- On the underside of a welding robot's forearm, a 9 mm hole lets leads out. This part covers it and leaves a sheltered space for joining them.
- Seat: a milled flat, 46 mm along the arm and 42 mm across, with 9 mm corner radii. The hole is at its centre.
- Two M4 threads lie 13 mm to each side of the hole, across the arm.
- Keep about 19 mm of height free over the hole.
- Hot spatter flies up from the weld; the part must not go on burning.
- Nothing may stand out that catches on work or cables.
- No load but an occasional knock.
- Yearly need: 400.

Spatter from below and a need for hollow space suggest a small moulded box in flame-retardant PC-ABS V0.

The cap is 44 × 40 mm at the seat, inside the milled flat, and 22 mm high. Walls of 2.5 mm leave 19.5 mm inside. The ends lean in by 5 mm each, so that work slides off rather than catches, and the outer edge is rounded to 3 mm.

Each screw sits at the bottom of a well, on a 3 mm floor that rests on the arm. The heads are out of the way, and tightening them presses the plastic straight onto metal instead of bending the roof. The wells merge with the side walls, which leaves the middle free for the leads.

Walls and wells are drafted along one line and both holes run along it too, so a plain two-part mould without slides will do. That keeps the tool affordable for 400 a year.

The part in CadQuery (millimetres):

```python
"""Junction cap."""

import cadquery as cq

CLEARANCE = {3: 3.4, 4: 4.5, 5: 5.5, 6: 6.6, 8: 9, 10: 11, 16: 18}
COUNTERBORE = {3: 6.2, 4: 7.6, 5: 9.5, 6: 11.5, 8: 15, 10: 18}


def rounded_face(z, size, radius):
    return cq.Sketch().rect(*size).vertices().fillet(radius).moved(cq.Location(cq.Vector(0, 0, z)))


JUNCTION = (44, 40, 22)
JUNCTION_SPAN = 26
JUNCTION_FLOOR = 3
MOULD_CORNER = 1.5
JUNCTION_HOLES = [(0, y) for y in (-JUNCTION_SPAN / 2, JUNCTION_SPAN / 2)]

(length, width, high), wall, well = JUNCTION, 2.5, COUNTERBORE[4]
top = high + JUNCTION_FLOOR

cap = (
    cq.Workplane("XY")
    .placeSketch(
        rounded_face(0, (length, width), 8),
        rounded_face(high, (length - 10, width - 2), 8),
    )
    .loft()
    .faces(">Z")
    .edges()
    .fillet(3)
)

posts = (
    cq.Workplane("XY")
    .pushPoints(JUNCTION_HOLES)
    .eachpoint(cq.Solid.makeCone((well + 4) / 2, (well + 5) / 2, top))
)
room = (
    cq.Workplane("XY")
    .placeSketch(
        rounded_face(0, (length - 2 * wall, width - 2 * wall), 5.5),
        rounded_face(high - wall, (length - 9 - 2 * wall, width - 2 - 2 * wall), 5.5),
    )
    .loft()
    .cut(posts)
    .faces(">Z")
    .edges()
    .fillet(MOULD_CORNER)
)

screw_well = (
    cq.Workplane("XZ")
    .polyline(
        [
            (0, 0),
            (CLEARANCE[4] / 2, 0),
            (CLEARANCE[4] / 2, JUNCTION_FLOOR),
            (well / 2, JUNCTION_FLOOR),
            ((well + 0.7) / 2, top),
            (0, top),
        ]
    )
    .close()
    .revolve(360, (0, 0, 0), (0, 1, 0))
)
screw_wells = cq.Workplane("XY").pushPoints(JUNCTION_HOLES).eachpoint(screw_well.val())

result = cap.cut(room).cut(screw_wells)
```
